Design the upper cover of a waterproof (IP67) servo, which also fixes it to a robot's frame. Heights are from its lower joint, places from mid-length. The frame's top face is at 1.5 mm, with an opening of 42 × 20.5 mm and M4 screws at 48 × 10 mm.

The output shaft, 5.98 mm at its 6 × 1 mm O-ring, leaves at −9.75. Its 15 × 5 mm bearing starts at 7.2 and takes 540 N at stall, when a horn pulls 184 N sideways at 15.6. Gears up to 16.6 mm across turn below 7.05. Bushes of 3.83 × 3 mm at +0.8 and 3.33 × 2 mm at +9.35 face down at 7.2. The case below has a rebate of 9.28 mm end radius about ±9.75, 0.8 mm deep, with a 0.7 mm O-ring in a groove along its wall, whose floor is 1.28 mm below the joint. Its four M2 screws at 35 × 15 mm reach 6.9 mm past the joint. The horn needs everything to stay within 14.1 mm. It must be black without paint; 10,000 a year.

Bearing, bushes and joint must line up with the case below, so all their seats and the locating tongue are milled in one set-up, from 6061-T6 bar. Black anodising gives a colour that isn't a coating of paint.

The ears are 2 mm thick. The worst horn pull runs across the 10 mm screw spacing: 184 × 14.1 / 10 = 260 N on two screws, or 130 N each. At the case wall that bends an ear by 130 × 4 / (10 × 2² / 6) = 78 MPa. The holes are 4.5 mm and open to the ends.

The bearing and seal stand higher than the bushes, so only they get extra height: a 16.4 mm boss and a 12 mm one, ending at 14.1 mm. The O-ring's gland is 7.65 mm across, which squeezes it by 16%, and opens in a 20° lead-in. A rib carries the bushes, and a channel round it takes out metal down to a 1 mm roof. The tongue is 0.8 mm wide and 0.7 mm long, which leaves the joint's O-ring 1.28 − 0.7 = 0.58 mm and squeezes it by 17%.

The model, in CadQuery:

```python
"""Top cover. Heights run up from the servo's bottom face, so the lower joint is at z = 25.5; x = 0 is mid-length, with the motor toward +x and the lead toward -x."""

from math import radians, tan
import cadquery as cq

LENGTH, WIDTH = 40, 20
CORNER_CUT, CORNER_R = 2, 4  # chamfered at the motor end, round at the lead end
UPPER_JOINT = 25.5
COVER_TOP = 36.7
HOOD_R, HOOD_CHAMFER = 2.2, 0.3
BOSSES, BOSS_CHAMFER = [(16.4, 38.4), (12, 39.6)], 0.55  # over the upper bearing and over the shaft seal: diameter, top
EAR_SPAN, EAR_Z, EAR_T, EAR_R, EAR_BLEND = 54.4, 27, 2, 1.6, 0.75
MOUNT_X, MOUNT_Y, MOUNT_D, MOUNT_SLOT = 48, 10, 4.5, 3
THROAT_R, MOUTH_R, EAR_CHAMFER = 1.5, 0.5, 0.25
CHAMFER_FROM = {"under": 21, "over": 23.2}  # the ears' edge break stops short of the case walls
SCREW_X = 35
SCREW_Y = 15
SCREW_D = 2
SCREW_THREAD, SCREW_DRILLED = 7.6, 8.6
SCREWS = [(a * SCREW_X / 2, b * SCREW_Y / 2) for a in (-1, 1) for b in (-1, 1)]
LEAD_IN = 0.3
LEAD_IN_ANGLE = 30
FLARE = LEAD_IN * tan(radians(LEAD_IN_ANGLE))
STAGES = {1: (0.3, 8, 49, 1), 2: (0.3, 13, 44, 1.3), 3: (0.3, 10, 47, 2.6), 4: (0.5, 10, 32, 4.4)}
SHIFTS = {1: (0.55, -0.55), 2: (0.6, -0.6), 3: (0.5, -0.5), 4: (0.45, -0.35)}  # pinion, wheel
CENTRES = {k: m * ((a + b) / 2 + sum(SHIFTS[k])) for k, (m, a, b, _) in STAGES.items()}
OUTPUT_X = -9.75
CENTRE_X = OUTPUT_X + CENTRES[4]
MOTOR_X = CENTRE_X + CENTRES[1]
PIN_D = 2.5
PIN_PRESS = 0.02
BUSH_PLAY = 0.015
ARBOR_D = 2
BUSH_PROUD = 0.2
BUSHES = {"deck": (PIN_D - PIN_PRESS, 3.8, 2), "cover": (PIN_D + BUSH_PLAY, 3.8, 3), "idler": (ARBOR_D, 3.3, 2)}  # bore, seat, length
GEAR_ROOM_R, CEILING = 8.45, 32.9
CHANNEL_FROM, CHANNEL_W, CHANNEL_TOP = 0, 5, 35.7  # a channel round the rib that carries the bushes
TONGUE_W = 0.8
TONGUE_H = 0.7
TONGUE_R = GEAR_ROOM_R + TONGUE_W
COVER_BUSHES = [("cover", CENTRE_X, CEILING), ("idler", MOTOR_X, CEILING)]
UPPER_BEARING = (6, 15, 5)
UPPER_BEARING_Z = CEILING - 0.2
UPPER_BEARING_TOP = UPPER_BEARING_Z + UPPER_BEARING[2]
BEARING_PRESS = 0.01
RING_RELIEF_D, RING_RELIEF = 10, 0.15  # the cover bears on the outer ring only
GLAND_D = 7.65
GLAND_L = 1.4
SHAFT_HOLE = 6.2
GLAND_LEAD_IN, GLAND_ANGLE, GLAND_EDGE_R = 0.55, 20, 0.2  # after ISO 3601-2; the mouth is wider than the free O-ring
GLAND_FLARE = GLAND_LEAD_IN * tan(radians(GLAND_ANGLE))
SHAFT_TIP = 42.6


def level(z):
    return cq.Workplane("XY", origin=(0, 0, z))


def case_block(z, height):
    return (
        level(z)
        .rect(LENGTH, WIDTH)
        .extrude(height)
        .edges("|Z and >X")
        .chamfer(CORNER_CUT)
        .edges("|Z and <X")
        .fillet(CORNER_R)
    )


def oval(z, r, height):
    """A round-ended block, about the output axis and its twin at the motor end."""
    return level(z).slot2D(-2 * OUTPUT_X + 2 * r, 2 * r).extrude(height)


def channel():
    outer, inner = GEAR_ROOM_R, GEAR_ROOM_R - CHANNEL_W
    r = GEAR_ROOM_R - CHANNEL_W / 2
    end = CHANNEL_FROM - CHANNEL_W / 2
    return (
        cq.Workplane("XY")
        .moveTo(CHANNEL_FROM, -outer)
        .lineTo(-OUTPUT_X, -outer)
        .threePointArc((outer - OUTPUT_X, 0), (-OUTPUT_X, outer))
        .lineTo(CHANNEL_FROM, outer)
        .threePointArc((end, r), (CHANNEL_FROM, inner))
        .lineTo(-OUTPUT_X, inner)
        .threePointArc((inner - OUTPUT_X, 0), (-OUTPUT_X, -inner))
        .lineTo(CHANNEL_FROM, -inner)
        .threePointArc((end, -r), (CHANNEL_FROM, -outer))
        .close()
        .extrude(CHANNEL_TOP)
    )


def ear_plate():
    holes = level(EAR_Z).rarray(MOUNT_X, MOUNT_Y, 2, 2).circle(MOUNT_D / 2).extrude(EAR_T)
    slots = level(EAR_Z).rarray(EAR_SPAN, MOUNT_Y, 2, 2).rect(EAR_SPAN - MOUNT_X, MOUNT_SLOT).extrude(EAR_T)

    def on_slot(e):
        return abs(abs(abs(e.Center().y) - MOUNT_Y / 2) - MOUNT_SLOT / 2) < 0.01

    return (
        level(EAR_Z)
        .rect(EAR_SPAN, WIDTH)
        .extrude(EAR_T)
        .edges("|Z")
        .fillet(EAR_R)
        .cut(holes)
        .cut(slots)
        .edges("|Z")
        .filter(lambda e: on_slot(e) and abs(e.Center().x) < EAR_SPAN / 2 - 0.01)
        .fillet(THROAT_R)
        .edges("|Z")
        .filter(lambda e: on_slot(e) and abs(e.Center().x) > EAR_SPAN / 2 - 0.01)
        .fillet(MOUTH_R)
    )


def turned(profile):
    """A round piece about the z axis, from its half section (radius, z)."""
    return cq.Workplane("XZ").polyline(profile).close().revolve(360, (0, 0, 0), (0, 1, 0))


def blind_hole(d, depth, core):
    """A tapped hole from z = 0 up: the thread, then the tap drill and its point."""
    thread, drilled = depth
    return turned([(0, 0), (d / 2, 0), (d / 2, thread), (core / 2, thread), (core / 2, drilled), (0, drilled + 0.18 * core)])


def seat(d, mouth, floor):
    """The room of a round seat and its lead-in, from the mouth up to the floor."""
    return turned([(0, mouth), (d / 2 + FLARE, mouth), (d / 2, mouth + LEAD_IN), (d / 2, floor), (0, floor)])


def bush_seat(kind):
    """Diameter and depth."""
    _, d, length = BUSHES[kind]
    return d, length - BUSH_PROUD


def gland():
    """The room of the shaft seal, above the bearing's shoulder: the relief for the inner ring, the lead-in with its rounded edges, and the bore."""
    r, cone_end = GLAND_D / 2, RING_RELIEF + GLAND_LEAD_IN
    room = turned([(0, 0), (RING_RELIEF_D / 2, 0), (RING_RELIEF_D / 2, RING_RELIEF), (r + GLAND_FLARE, RING_RELIEF), (r, cone_end), (r, GLAND_L), (0, GLAND_L)])
    return (
        room.edges("%CIRCLE")
        .filter(lambda e: e.radius() < RING_RELIEF_D / 2 - 0.01 and e.Center().z < GLAND_L - 0.01)
        .fillet(GLAND_EDGE_R)
    )


def make_ears():
    plate = ear_plate()
    ears = plate.faces("|Z").edges().chamfer(EAR_CHAMFER)
    for side, z in (("under", EAR_Z), ("over", EAR_Z + EAR_T / 2)):
        middle = level(z).rect(2 * CHAMFER_FROM[side], WIDTH).extrude(EAR_T / 2)
        ears = ears.union(plate.intersect(middle))
    return ears


def hood_block(z, height):
    return (
        level(z)
        .rect(LENGTH, WIDTH)
        .extrude(height)
        .edges("|Z and >X")
        .fillet(HOOD_R)
        .edges("|Z and <X")
        .fillet(CORNER_R)
    )


def ear_blend(block, z, way):
    """The fillet between the ears' face at z and the wall that stands on it, upward (way 1) or downward (way -1)."""
    at_wall = cq.selectors.BoxSelector((-MOUNT_X / 2, 1 - WIDTH, z - 0.01), (MOUNT_X / 2, WIDTH - 1, z + 0.01))
    return (
        block(z, way * 2 * EAR_BLEND)
        .union(level(z - way * EAR_T / 4).box(EAR_SPAN, 2 * WIDTH, EAR_T / 2))
        .edges(at_wall)
        .fillet(EAR_BLEND)
        .intersect(level(z).box(2 * CHAMFER_FROM["under"], WIDTH, 2 * EAR_T))
    )


cover = hood_block(EAR_Z + EAR_T, COVER_TOP - EAR_Z - EAR_T).faces(">Z").edges().chamfer(HOOD_CHAMFER)
for d, top in BOSSES:
    boss = level(COVER_TOP).center(OUTPUT_X, 0).circle(d / 2).extrude(top - COVER_TOP)
    cover = cover.union(boss.faces(">Z").edges().chamfer(BOSS_CHAMFER))
cover = (
    cover.union(make_ears())
    .union(ear_blend(hood_block, EAR_Z + EAR_T, 1))
    .union(ear_blend(case_block, EAR_Z, -1))
    .union(case_block(UPPER_JOINT, EAR_Z - UPPER_JOINT))
    .union(oval(UPPER_JOINT, TONGUE_R, -TONGUE_H))
)

# The gear room, and the seats of bushes, bearing and shaft seal
cover = cover.cut(oval(0, GEAR_ROOM_R, CEILING)).cut(channel())
for kind, x, z in COVER_BUSHES:
    d, depth = bush_seat(kind)
    cover = cover.cut(seat(d, z, z + depth).translate((x, 0, 0)))
cover = (
    cover.cut(seat(UPPER_BEARING[1] - BEARING_PRESS, CEILING, UPPER_BEARING_TOP).translate((OUTPUT_X, 0, 0)))
    .cut(gland().translate((OUTPUT_X, 0, UPPER_BEARING_TOP)))
    .cut(level(UPPER_BEARING_TOP).center(OUTPUT_X, 0).circle(SHAFT_HOLE / 2).extrude(SHAFT_TIP - UPPER_BEARING_TOP))
)
tapped = blind_hole(SCREW_D, (SCREW_THREAD, SCREW_DRILLED), 1.6)
for x, y in SCREWS:
    cover = cover.cut(tapped.translate((x, y, UPPER_JOINT)))

result = cover
```
